In a camera lift's overload clutch, this plate presses a bronze worm wheel against its hub and must turn with the hub while the wheel slips at 18 N m, half of it through this plate. The hub is 20 mm in diameter with two flats 17 mm apart; the wheel has a recess 47 mm across and 2 mm deep, whose floor bears from 35 mm diameter outward, and a disc spring pushes on the plate's other side with 4,480 N at 37 to 40 mm diameter. The parts are greased, and 150 are made a year.

The plate spreads the spring's force over the friction ring and carries 9 N m to the hub. I turn it from 42CrMo4, a hard partner for the bronze, and wire-cut the bore with its two flats.

It is 46 mm across, which clears the recess wall by 0.5 mm all round. Inside its chamfer the rubbing ring runs from 35 to 45.4 mm and has 657 mm², so the pressure is 4480 / 657 = 6.8 MPa. At 2 mm thick the plate lies flush in the recess and adds no length to the stack. The spring pushes directly over the friction ring, so a thin plate is hardly bent.

The bore is 20.2 mm with flats 17.1 mm apart. It slides freely along the hub as the faces wear, yet cannot turn. Each flat takes about 9 / 0.0105 = 860 N near its end. Both rims have 0.3 mm chamfers, so no sharp edge scrapes the bronze.

The model, in OpenSCAD:

```openscad
// Slip clutch plate.

$fn = 192;
eps = 0.01;

CLUTCH_PLATE_T = 2;
CLUTCH_FLATS = 17;
FRICTION_OUT = 46;
CLUTCH_PLATE_BREAK = 0.3;
CLUTCH_PLATE_BORE = 20.2;
CLUTCH_PLATE_FLATS = CLUTCH_FLATS + 0.1;

// A disc on z with both rims chamfered.
module chamfered_disc(d, h, c) {
    rotate_extrude()
        polygon([
            [0, 0],
            [d / 2 - c, 0],
            [d / 2, c],
            [d / 2, h - c],
            [d / 2 - c, h],
            [0, h]
        ]);
}

// A round bore with two flats, parallel to x.
module flatted_bore(d, flats) {
    intersection() {
        circle(d = d);
        square([d + 1, flats], center = true);
    }
}

difference() {
    chamfered_disc(FRICTION_OUT, CLUTCH_PLATE_T, CLUTCH_PLATE_BREAK);
    translate([0, 0, -eps])
        linear_extrude(height = CLUTCH_PLATE_T + 2 * eps)
            flatted_bore(CLUTCH_PLATE_BORE, CLUTCH_PLATE_FLATS);
}
```
